A flight controller with a gyroscope has to be held 2 mm above an insulating film on a quadcopter's frame, away from the vibration of motors at 23,000 rpm. You're designing what holds it there.

From the frame's centre, nose +x, the board covers x = -16.5 to 13.5 and y = -10 to 10. At the rear a tongue 3.4 mm wide, centred on y = -5, runs on to x = -19.8, and a cable tie pulls it down there. Two battery joints, at x = -14.6 and y = -3.8 and -6.6, have ends 0.5 mm long below the board, and these must never reach the film.

Parts on the underside must hang free. They lie in four fields: x over 5 with y over 0; x over 5 with y under -6; x under -5 with y over 0; and x from -12.5 to -5 with y under -6. A USB cable is pushed in at the right edge, near x = -2. One per craft, 5,000 a year.

Foam tape, sticky on both faces, holds the board and damps it with no screws to carry vibration across. The 2 mm gap is its thickness, and a die cuts the outline.

The free area between the four fields of parts is a cross. One bar, 9 mm wide and 19 mm long, runs from side to side and backs most of the USB socket when a cable is pushed in. The other is a 5 mm strip from y = -5.5 to -0.5, along the board. Both stop 0.5 mm inside the board's edges, so every edge has support and the board can't rock.

At the rear the strip widens to y = -8.3, which puts foam under both battery joints and keeps their clipped ends off the film. It carries on under the tongue to its tip, so the cable tie presses on foam and doesn't bend the tongue. All corners have a 0.5 mm radius for the die.

The model, in build123d:

```python
"""Controller pad."""

from build123d import *

TAPE_T = 2
FC_X = -1.5
FC_L = 30
FC_W = 20
FC_REAR, FC_FRONT = FC_X - FC_L / 2, FC_X + FC_L / 2
FC_PAD_L, FC_PAD_W = 9, 19  # the foam is a cross that reaches all four edges of the board, between the parts on its underside
STRIP_Y, STRIP_W, HEEL_X = -3, 5, -13  # its long strip, which widens under the battery joints
TONGUE_X, TONGUE_Y, TONGUE_W = -19.8, -5, 3.4  # the battery lead is tied down on this tongue of board, foam and film
CUT_R = 0.5
BATTERY_PADS, BATTERY_HOLE = [(-14.6, -3.8), (-14.6, -6.6)], 1.2  # plus and minus


def corners_near(sketch, points):
    return [sketch.vertices().sort_by_distance((*p, 0))[0] for p in points]


def tongue(root):
    """The tongue's corners, anticlockwise from its root on the left side."""
    left, right = TONGUE_Y + TONGUE_W / 2, TONGUE_Y - TONGUE_W / 2
    return [(root, left, CUT_R), (TONGUE_X, left, CUT_R), (TONGUE_X, right, CUT_R), (root, right, CUT_R)]


def controller_pad_corners():
    inset, bar, side = (FC_W - FC_PAD_W) / 2, FC_PAD_L / 2, FC_PAD_W / 2
    rear, front, left, right = FC_REAR + inset, FC_FRONT - inset, STRIP_Y + STRIP_W / 2, STRIP_Y - STRIP_W / 2
    heel = BATTERY_PADS[1][1] - BATTERY_HOLE - inset
    return [*tongue(rear), *[(x, y, CUT_R) for x, y in (
        (rear, heel), (HEEL_X, heel), (HEEL_X, right), (-bar, right), (-bar, -side), (bar, -side), (bar, right), (front, right),
        (front, left), (bar, left), (bar, side), (-bar, side), (-bar, left), (rear, left))]]


corners = controller_pad_corners()
thickness = TAPE_T

with BuildPart() as sheet:
    with BuildSketch() as sketch:
        Polygon(*[(x, y) for x, y, _ in corners], align=None)
        for x, y, radius in corners:
            fillet(corners_near(sketch, [(x, y)]), radius)
    extrude(amount=thickness)

result = sheet.part
```
